Design the floor plate of an indoor pushing robot, one a year, with its top 20 mm above the floor and nothing lower than 8 mm. From the front axle, x to the rear, it carries four 10 mm thick uprights with inner faces at y ±97, spanning x -22 to 15 and 128 to 165, screwed at x -16.5 and 133.5; two ribs at y ±45, screwed at x ±17.5; a circuit board on M3 pillars at x 31 and 81, y ±45; a battery 35 mm wide across x 108 with a 20 mm strap; a lead clip screwed at x 60, y -86; and a rear wall against x 165, screwed at y ±25 and ±75, 15 mm above the floor. A key must pass upward at x 0 and 150, y ±99, and a knock brings 46 N rearward through one upright's 219 mm² of feet.

Everything stands on this plate, so I want one flat board that takes glue and screws. I rout it from 10 mm plywood, which puts the underside 10 mm above the floor and leaves an edge thick enough for the rear wall's screws. It measures 188 x 218 mm, just 1 mm beyond the uprights in front and 2 mm at each side.

It is routed underside up, because all the countersinks are there and no head may hang below. Four windows remove about a fifth of the area. They save weight, and the largest, 38 x 124 mm, lies between the board's pillars and airs it. Two 26 x 5 mm slots start exactly at the battery's edges, so the strap pulls straight down. A 4 mm hole under each drive passes the key. The 46 N spreads over about 219 mm² of glued feet, only 0.2 MPa, before the screws help.

The model, in build123d:

```python
"""Base. Its underside lies on z = 0, which is 10 mm above the floor."""

from build123d import *

LEFT, RIGHT = -1, 1
SIDES = (LEFT, RIGHT)
WHEELBASE = 150
AXLES = (0, WHEELBASE)
CORNERS = [(x, side) for x in AXLES for side in SIDES]
PLY = 10
SCREW_D = 3
CLEAR_D = 3.2
PILOT_D = 2.1
SINK_D = 2 * SCREW_D
FRAME_SCREW_L = 25
PILOT_DEPTH = FRAME_SCREW_L - PLY + 2
CHEEK_IN = 97
CHEEK_FRONT, CHEEK_REAR = -22, 15  # from the axle
CHEEK_SLOT = 22.2
CHEEK_FOOT_X = (CHEEK_FRONT - CHEEK_SLOT / 2) / 2  # screw from below
BASE_FRONT = CHEEK_FRONT - 1
BASE_REAR = WHEELBASE + CHEEK_REAR
BASE_HALF = 109
BASE_EDGE_HOLES = ((57, LEFT), (81, RIGHT))
BASE_EDGE_HOLE_DEPTH = 8
BASE_WINDOWS = [(3, 0, 28, 68), (56, 0, 38, 124), (132, -52, 42, 22), (132, 52, 42, 22)]  # middle and size; they save weight and air the board
WINDOW_R = 4
KEY_HOLE_D = 4  # under each drive, for the key of its coupling screw
WALL_SCREW_PITCH, WALL_SCREW_COUNT = 50, 4  # between the base's openings
RIB_Y = 45
RIB_FEET_X = (-17.5, 17.5)
M3_SINK = 6.7
FLANGE_T = 5
FLANGE_RECESS = 1.5
MOTOR_FACE_Y = CHEEK_IN - FLANGE_T + FLANGE_RECESS
AXLE_HEAD_FROM = 2.5
AXLE_HEAD_TO = 8.5
COUPLING_Z = (AXLE_HEAD_FROM + AXLE_HEAD_TO) / 2
BOARD_X = 56
BOARD_HOLE_PITCH = (50, 90)
BOARD_HOLES = [(sx * BOARD_HOLE_PITCH[0] / 2, sy * BOARD_HOLE_PITCH[1] / 2) for sx in SIDES for sy in SIDES]
PACK_X = 108
PACK_W = 35
STRAP_SLOT_L, STRAP_SLOT_W = 26, 5
CLIP_AT = (60, -76)
CLIP_HX = 10
CLIP_PILOT = 2.8


def mirrored(half):
    """A whole outline from its half on the +y side."""
    return half + [(x, -y) for x, y in reversed(half)]


def row(pitch, count):
    return [(k - (count - 1) / 2) * pitch for k in range(count)]


def seat(at, way):
    """The place of a screw or a hole whose head looks that way."""
    return Location(Plane(origin=at, z_dir=way))


BASE_OUTLINE = mirrored([(BASE_REAR, BASE_HALF), (BASE_FRONT, BASE_HALF)])
BASE_WOOD_SCREWS = [(x + CHEEK_FOOT_X, side * (CHEEK_IN + PLY / 2)) for x, side in CORNERS] + [(x, side * RIB_Y) for x in RIB_FEET_X for side in SIDES]
BASE_KEY_HOLES = [(x, side * (MOTOR_FACE_Y + COUPLING_Z)) for x, side in CORNERS]
BASE_STANDOFFS = [(BOARD_X + x, y) for x, y in BOARD_HOLES]
BASE_STRAP_SLOTS = [(PACK_X + side * (PACK_W + STRAP_SLOT_W) / 2, 0) for side in SIDES]
CLIP_SCREW = (CLIP_AT[0], CLIP_AT[1] - CLIP_HX)
WALL_SCREWS = [(y, PLY / 2) for y in row(WALL_SCREW_PITCH, WALL_SCREW_COUNT)]

with BuildPart() as base:
    with BuildSketch():
        Polygon(*BASE_OUTLINE, align=None)
        with Locations(*BASE_STRAP_SLOTS):
            SlotOverall(STRAP_SLOT_L, STRAP_SLOT_W, rotation=90, mode=Mode.SUBTRACT)
        for x, y, length, width in BASE_WINDOWS:
            with Locations((x, y)):
                RectangleRounded(length, width, WINDOW_R, mode=Mode.SUBTRACT)
        with Locations(CLIP_SCREW):
            Circle(CLIP_PILOT / 2, mode=Mode.SUBTRACT)
        with Locations(*BASE_KEY_HOLES):
            Circle(KEY_HOLE_D / 2, mode=Mode.SUBTRACT)
    extrude(amount=PLY)
    with Locations(*[seat((x, y, 0), (0, 0, -1)) for x, y in BASE_WOOD_SCREWS]):
        CounterSinkHole(CLEAR_D / 2, SINK_D / 2, PLY, 90)
    with Locations(*[seat((x, y, 0), (0, 0, -1)) for x, y in BASE_STANDOFFS]):
        CounterSinkHole(CLEAR_D / 2, M3_SINK / 2, PLY, 90)
    with Locations(*[seat((BASE_REAR, y, z), (1, 0, 0)) for y, z in WALL_SCREWS]):
        Hole(PILOT_D / 2, PILOT_DEPTH)
    with Locations(*[seat((x, side * BASE_HALF, PLY / 2), (0, side, 0)) for x, side in BASE_EDGE_HOLES]):
        Hole(PILOT_D / 2, BASE_EDGE_HOLE_DEPTH)

result = base.part
```
